- This sleeve carries the sliding sheave of a scooter's driven pulley. It must turn belt torque into a force that shuts the groove: about 200 N from 4.5 N·m.
- Datum: the sheave's clutch-side face, heights towards the clutch.
- Sheave: 2 mm sheet, 54 mm centre hole, from −2 to 0.
- Hub inside: 33.97 mm, hardened. Its flange limits the room at −4 mm with the groove shut.
- Three rollers on the hub, 120 degrees apart, 8 mm diameter, from radius 17 to 20.5 mm. They stand at 21.2 mm with the groove shut and at 9.2 mm open, and must end the travel. Their pins' 7 mm heads reach radius 21.7 mm.
- Cover outside: 44.4 mm bore, closed at 31.2 mm.
- Seals: two lip seals 34 × 39 × 3 mm, two O-rings 42 × 1.5 mm.
- Seen from the clutch, the belt drives it anticlockwise.
- 100,000 a year, greased for life.

Closing force is torque times twist over stroke. With 12 mm of stroke, 30 degrees gives 4.5 × 0.524/0.012 = 196 N. The slots are left-hand, so the belt's drive shuts the groove.

The three rollers share √(240² + 196²) = 310 N, about 103 N each along a line. That needs a hard flank, so the sleeve is 16MnCr5, cold-forged, turned and slotted, then nitrocarburised with its sheave. The bore is ground to 34.00 mm, for 0.03 mm of play.

The 44 mm outside leaves a 5 mm wall, deep enough for the roller and its pin's head. Slots are 8.2 mm wide, and their round ends stop the rollers. O-ring grooves lie 24.5 mm apart, 1.2 mm clear of the slot ends. Both ends are bored to 39 mm for the lip seals, and a groove in the bore joins the slots for grease.

The flange tapers from 3.2 to 2 mm, the sheet's thickness, at the weld.

CAD program (CadQuery, mm):

```python
"""Cam sleeve, clutch end up. Its belt-side end is at z = 0, so the brief's datum is at z = 3.2.

GUIDE_Z, COLLAR_Z and SLEEVE_Z are heights above the hub's belt-side end, 15.8 below the datum with the groove shut.
"""

from math import degrees, hypot, radians
import cadquery as cq

SHEAVE_H = 11.8
SHEAVE_T = 2
SHEAVE_GAP = 2
SEAM_D, SEAM_LAND = 54, 1.5  # each cone is butt-welded to a flange that tapers to the sheet's thickness
STROKE, TWIST = 12, 30  # the sliding sheave turns clockwise as it opens; 4.5 N m on it shuts it with 195 N
SLIDE_D = 34
FLANGE_ROOT = 1
EDGE, LEAD_IN = 0.5, 1.2  # broken edges, and the length of the cones that seals pass
SLIP = 0.1
SLEEVE_D, SLEEVE_L, SLEEVE_FLANGE_T = 44, 33.2, 3.2
GREASE_D, GREASE_W = 35, 4
SEAL_D = 39
SEAL_W = 3
SEAL_LEAD = 0.3
ORING_BORE = 42
ORING_GROOVE_W = 2
ORING_SPAN = 24.5
GUIDES = 3
GUIDE_Z = 37
ROLLER_D = 8
ROLLER_W = 3.5
SLOT_W = 8.2
FLANGE_D, LAND_D = SEAM_D - SLIP, SEAM_D - 2 * SEAM_LAND
COLLAR_Z = SHEAVE_H + SHEAVE_GAP + SHEAVE_T
SLEEVE_Z = COLLAR_Z - SLEEVE_FLANGE_T
ROLLER_R = (SLIDE_D + ROLLER_W) / 2
SLOT_Z = GUIDE_Z - STROKE / 2 - SLEEVE_Z
LEAD = 360 * STROKE / TWIST
SLOT_TWIST = TWIST - degrees((SLOT_W - ROLLER_D) / hypot(ROLLER_R, STROKE / radians(TWIST)))  # its round ends stop the roller
SLOT_RISE = LEAD * SLOT_TWIST / 360
ORING_ZS = (SLOT_Z - ORING_SPAN / 2, SLOT_Z + ORING_SPAN / 2)


def corners(body, *points):
    """The round edges of a turned body that pass through the points (radius, z)."""
    return body.edges("%CIRCLE").filter(
        lambda e: any(hypot(e.radius() - r, e.Center().z - z) < 1e-3 for r, z in points)
    )


def steps(*rows):
    """The outline of a turned face from the bottom up, through rows of (diameter, top)."""
    lows = [0, *[top for _, top in rows]]
    return [(d / 2, z) for (d, top), low in zip(rows, lows) for z in (low, top)]


def lead_in(d, z):
    """The corner that is turned off where a seal slides on."""
    return [(d / 2, z - LEAD_IN), (d / 2 - EDGE, z)]


def flange(root_d, root_t, top):
    """The outline of a flange for a sheave, from its thick root out to the seam."""
    return [(root_d / 2, top - root_t), (LAND_D / 2, top - SHEAVE_T), (FLANGE_D / 2, top - SHEAVE_T), (FLANGE_D / 2, top)]


def cam_slot():
    """The room that a radial roller sweeps along a left-hand helix, so that it bears on each flank along a line."""
    rails = [
        cq.Wire.makeHelix(LEAD, SLOT_RISE, d / 2, lefthand=True).Edges()[0]
        for d in (SLIDE_D - ROLLER_W, SLEEVE_D + ROLLER_W)
    ]
    middle = cq.Face.makeRuledSurface(*rails)
    end = cq.Solid.makeCylinder(SLOT_W / 2, SLEEVE_D, cq.Vector(0, 0, 0), cq.Vector(1, 0, 0))
    top = cq.Location(cq.Vector(0, 0, SLOT_RISE), cq.Vector(0, 0, 1), -SLOT_TWIST)
    return (
        cq.Workplane(obj=middle.thicken(SLOT_W / 2))
        .union(cq.Workplane(obj=middle.thicken(-SLOT_W / 2)))
        .union(cq.Workplane(obj=end))
        .union(cq.Workplane(obj=end.moved(top)))
        .val()
    )


outside = [
    *flange(SLEEVE_D, SLEEVE_FLANGE_T, SLEEVE_FLANGE_T),
    (SLEEVE_D / 2, SLEEVE_FLANGE_T),
    *lead_in(SLEEVE_D, SLEEVE_L),
]
inside = steps((SEAL_D, SEAL_W), (SLIDE_D, SLEEVE_L - SEAL_W), (SEAL_D, SLEEVE_L))

sleeve = (
    cq.Workplane("XZ")
    .polyline([*outside, *inside[::-1]])
    .close()
    .revolve(360, (0, 0, 0), (0, 1, 0))
)
sleeve = corners(sleeve, inside[1], inside[-2]).fillet(EDGE)
sleeve = corners(sleeve, outside[-3]).fillet(FLANGE_ROOT)
sleeve = corners(sleeve, inside[0], inside[-1]).chamfer(SEAL_LEAD)

oring_grooves = (
    cq.Workplane("XZ")
    .pushPoints([(SLEEVE_D / 2, z) for z in ORING_ZS])
    .rect(SLEEVE_D - ORING_BORE, ORING_GROOVE_W)
    .revolve(360, (0, 0, 0), (0, 1, 0))
)
grease_groove = (
    cq.Workplane("XZ")
    .center(SLIDE_D / 2, SLOT_Z)
    .rect(GREASE_D - SLIDE_D, GREASE_W)
    .revolve(360, (-SLIDE_D / 2, 0, 0), (-SLIDE_D / 2, 1, 0))
)
sleeve = sleeve.cut(oring_grooves).cut(grease_groove)

slot = cam_slot().moved(cq.Location(cq.Vector(0, 0, SLOT_Z - SLOT_RISE / 2)))
for i in range(GUIDES):
    angle = SLOT_TWIST / 2 + i * 360 / GUIDES
    sleeve = sleeve.cut(cq.Workplane(obj=slot).rotate((0, 0, 0), (0, 0, 1), angle))

result = sleeve
```
